- A robot's cables rise through a fixed tube and must leave it as a flat ribbon, which winds round this hub while a pan turns about it by 340°. The hub itself stands still.
- Datum: the turning axis, and the top of the pan's floor at z 0.
- Tube: 18 mm outside, 16 mm inside, its upper end at z -30. It carries the hub and must not slip in it.
- Pan: acetal, 4 mm floor with a 44.5 mm hole. Three flush screw heads of 9 mm lie on a 64 mm circle. The floor steadies the hub and slides under it.
- Lid: underside at z 25, turning with the pan.
- Ribbon: seven lines of 2 to 4 mm, together 4 mm thick and 24 mm wide, on edge from z 0. Where it moves it must bend at 40 mm radius or more; where it is fixed, 12 mm is allowed.
- Clean room, dry running at up to 270°/s.
- Needed: 300 a year.

The hub is PET, turned from 100 mm rod, with the drum's outline and the ribbon channel milled afterwards. The pan that slides against it without grease is acetal, and acetal on acetal wears and squeaks when dry, which does not suit a clean room. PET is turned and milled in the same way and runs well on acetal.

The drum is 84 mm long and 76 mm wide, with round ends of 38 mm radius. With half the ribbon's thickness its bend is 38 + 2 = 40 mm, the least allowed. The drum ends at z 24.5, so the lid turns 0.5 mm above it.

A 44 mm boss runs in the pan's hole. Above it a 48 mm collar, 0.5 mm high, rests on the floor and keeps the drum off the pan's screw heads.

The tube enters an 18.1 mm socket, 14 mm deep. The 16 mm bore above covers the tube's end, so that no cable rubs on its edge, and opens as a funnel to 36 mm. From there a 5.6 mm channel leads the ribbon outward round a 12 mm bend.

At the channel's mouth, where the ribbon already moves, the channel's inner wall has a radius of 38 mm too, about a centre 7.8 mm off the axis. The drum follows that curve round its far side, out to 45.8 mm from the axis, and runs back along a flat into the 76 mm circle about the axis. With a plain round drum and a channel curved at 40 mm, the wall would have a radius of 40 - 2.8 = 37.2 mm. The ribbon would then bend at 39.2 mm, and more sharply over an 11° edge where the wall meets the drum.

This drum takes up more ribbon than a round one: four tight turns need 259 + 287 + 312 + 337 = 1195 mm. The ribbon's designer is therefore asked for 1.25 m between the 12 mm bend and the clamp on the pan's wall. With its run out to that clamp, the ribbon makes 4.10 turns when drawn tight, and 3.07 when it lies against the pan's wall. The difference is 1.03 turns, or about 370°, so the 340° never draw it taut.

Two radial M4 threads at 90° take set screws that grip the tube. The boss wall is 13 mm thick there, so a 10 mm screw is held over its full length.

CAD program (build123d, mm):

```python
"""Wrap hub, in PET because the pan is acetal. Its collar lies on the pan's floor, z = 0, in which its boss runs; its lip covers the tube's edge, and its channel holds the ribbon's inner end."""

import math
from build123d import *

UP = (0, 0, 1)
DOWN = (0, 0, -1)
BACK = (0, 1, 0)
RIGHT = (1, 0, 0)
STANDING = (Align.CENTER, Align.CENTER, Align.MIN)


def swung(x, y, angle):
    c, s = math.cos(math.radians(angle)), math.sin(math.radians(angle))
    return x * c - y * s, x * s + y * c


EDGE = 0.5
TURN_SEAT = 200
TABLE_T = 12
LOOM_TUBE_D = 18
LOOM_TUBE_WALL = 1
LOOM_TUBE_L = 200
LOOM_TUBE_Z = 108
LOOM_TUBE_PLAY = 0.1
PAN_POST = (7, 100, 8)
PAN_R = 75.5
PAN_WALL = 2
PAN_FLOOR = 4
PAN_ROOM = 25
PAN_PLAY = 0.5
REEL_R = 38
REEL_BOSS = 44
REEL_COLLAR = 48
REEL_ROOM = 36
REEL_SOCKET = 14
REEL_FUNNEL = 12
RIBBON_T = 4
RIBBON_BEND = 12
RIBBON_SLOT = 5.6
RIBBON_R = PAN_R - PAN_WALL - RIBBON_T / 2
SPIRAL = (33, 48.62, 53, 56.5, 59.5, 61, 67, RIBBON_R)  # as drawn: the ribbon's distance from the axis at each half turn; the second gives the channel's inner wall REEL_R, and 0.01 more to clear the drum's far side
RIBBON_RUN = math.sqrt(SPIRAL[0] * (SPIRAL[0] - 2 * RIBBON_BEND))  # straight out from the axis, before it bends into the spiral
RIBBON_TURN = math.degrees(math.atan2(RIBBON_BEND, RIBBON_RUN))  # from that run to the spiral's start
PILOT_L = 3
TURN_REDUCER = dict(flange=95, flange_t=8, bolts=84, count=12, body=74, depth=25.5, face=19, end=31.5, bore=21, shaft=26, output=62, out_bolts=46, out_screw=4, input=34, in_bolts=27.5)
TABLE_Z = TURN_SEAT + TURN_REDUCER["face"]
TABLE_TOP = TABLE_T + PILOT_L
PAN_Z = TABLE_Z + TABLE_TOP + PAN_POST[1] + PAN_FLOOR  # the top of its floor
REEL_FOOT = LOOM_TUBE_Z + LOOM_TUBE_L - REEL_SOCKET - PAN_Z


def drill(d, depth, mouths, way=DOWN):
    with Locations(*[Plane(mouth, z_dir=way) for mouth in mouths]):
        Cylinder(d / 2, depth, align=STANDING, mode=Mode.SUBTRACT)


def layer(sketch, z0, z1, mode=Mode.ADD):
    extrude(Pos(0, 0, z0) * sketch, amount=z1 - z0, dir=UP, mode=mode)


def turn(*profile, mode=Mode.ADD):
    """Revolves the outline (r, z) about z."""
    revolve(Face(Wire.make_polygon([(r, 0, z) for r, z in profile])), Axis.Z, mode=mode)


def arc_slot(r, start, arc, width, centre=(0, 0)):
    with BuildSketch() as sketch:
        with BuildLine(mode=Mode.PRIVATE):
            middle = CenterArc(centre, r, start, arc)
        SlotArc(middle, width)
    return sketch.sketch


def hub_channel():
    """From the hub's middle into the spiral's first half turn; its mouth is widened, so that the lip over it ends blunt."""
    near, far = SPIRAL[:2]
    with BuildSketch() as sketch:
        add(between((0, 0), swung(RIBBON_RUN, 0, -RIBBON_TURN), RIBBON_SLOT))
        add(arc_slot(RIBBON_BEND, -90 - RIBBON_TURN, 90 + RIBBON_TURN, RIBBON_SLOT, (near - RIBBON_BEND, 0)))
        for wider, start in ((0, 0), (RIBBON_T / 2, 32)):
            add(arc_slot((near + far) / 2 + wider, start, 120 - start, RIBBON_SLOT, ((near - far) / 2, 0)))
    return sketch.sketch


def drum_plan():
    """A circle about the axis and one in line with the channel's inner wall, joined by flats; the turned core fills the hole."""
    shift = (SPIRAL[1] - SPIRAL[0]) / 2
    with BuildSketch() as sketch:
        with Locations((-shift / 2, 0)):
            SlotOverall(2 * REEL_R + shift, 2 * REEL_R)
        Circle(REEL_BOSS / 2, mode=Mode.SUBTRACT)
    return sketch.sketch


def between(start, end, width):
    with BuildSketch() as sketch:
        SlotCenterPoint((Vector(start) + Vector(end)) / 2, end, width)
    return sketch.sketch


top, end, socket, lip = PAN_ROOM - PAN_PLAY, REEL_FOOT + REEL_SOCKET, (LOOM_TUBE_D + LOOM_TUBE_PLAY) / 2, LOOM_TUBE_D / 2 - LOOM_TUBE_WALL
with BuildPart() as part:
    turn((socket, REEL_FOOT), (REEL_BOSS / 2, REEL_FOOT), (REEL_BOSS / 2, 0), (REEL_COLLAR / 2, 0), (REEL_COLLAR / 2, top),
         (REEL_ROOM / 2, top), (REEL_ROOM / 2, 0), (lip, -REEL_FUNNEL), (lip, end), (socket, end))
    chamfer(part.edges().group_by(Axis.Z)[0], EDGE)
    layer(drum_plan(), PAN_PLAY, top)
    layer(hub_channel(), 0, top, Mode.SUBTRACT)
    for way in (RIGHT, BACK):
        drill(4, REEL_BOSS / 2, [(0, 0, REEL_FOOT + REEL_SOCKET / 2)], way)

result = part.part
```
